- Closes the wiring room of a robot's base from below, against dust, and carries an air swivel.
- Datum: centre of the round opening, seen from below.
- Base: opening 260 mm across. Its seat is 310 mm across and lies 9 mm above the stand's top plate. Eight M5 threads on a 286 mm circle, the first at 22.5°.
- A 1 mm rubber gasket on the seat, squeezed to 0.8.
- Stand: its top plate has a central hole of 200 mm and is solid from there to beyond the seat.
- Swivel: stands inside on the cover at x 6, y 18, with an M8 thread in its foot. It carries only an 8 mm air hose.
- Indoors, in carton dust. 400 a year.

The cover carries almost nothing, so flat sheet is enough: 2 mm S235, laser-cut and zinc-plated.

Height settles the thickness. Of the 9 mm under the seat, the gasket takes 0.8, the sheet 2 and an M5 cap head 5. That leaves 1.2 mm above the stand's plate, so a 4 mm sheet would put the heads into it.

The disc is 304 mm across. It drops into the 310 mm seat with 3 mm all round and leaves 6.25 mm of metal outside the 5.5 mm screw holes.

The swivel gets one 9 mm hole for its M8 screw. That head is taller, but it hangs in the stand's 200 mm hole, where nothing is in its way. All the holes are cut with the outline, so the piece needs no drilling.

The model, in CadQuery:

```python
"""Sole cover."""

import math
import cadquery as cq

CLEAR = {3: 3.4, 4: 4.5, 5: 5.5, 6: 6.6, 8: 9, 10: 11, 12: 13.5, 16: 17.5, 20: 22}


def polar(r, angle, about=(0, 0)):
    return about[0] + r * math.cos(math.radians(angle)), about[1] + r * math.sin(math.radians(angle))


def circle_of(d, count, first=0, about=(0, 0)):
    return [polar(d / 2, first + 360 * k / count, about) for k in range(count)]


SOLE_SCREWS_AT = circle_of(286, 8, 22.5)
AIR_SWIVEL_AT = (6, -18)  # seen from above

# seen from below
plate = (
    cq.Workplane("XY")
    .circle(304 / 2)
    .extrude(2)
    .cut(cq.Workplane("XY").pushPoints(SOLE_SCREWS_AT).circle(CLEAR[5] / 2).extrude(2))
    .cut(cq.Workplane("XY").center(AIR_SWIVEL_AT[0], -AIR_SWIVEL_AT[1]).circle(CLEAR[8] / 2).extrude(2))
)

result = plate
```
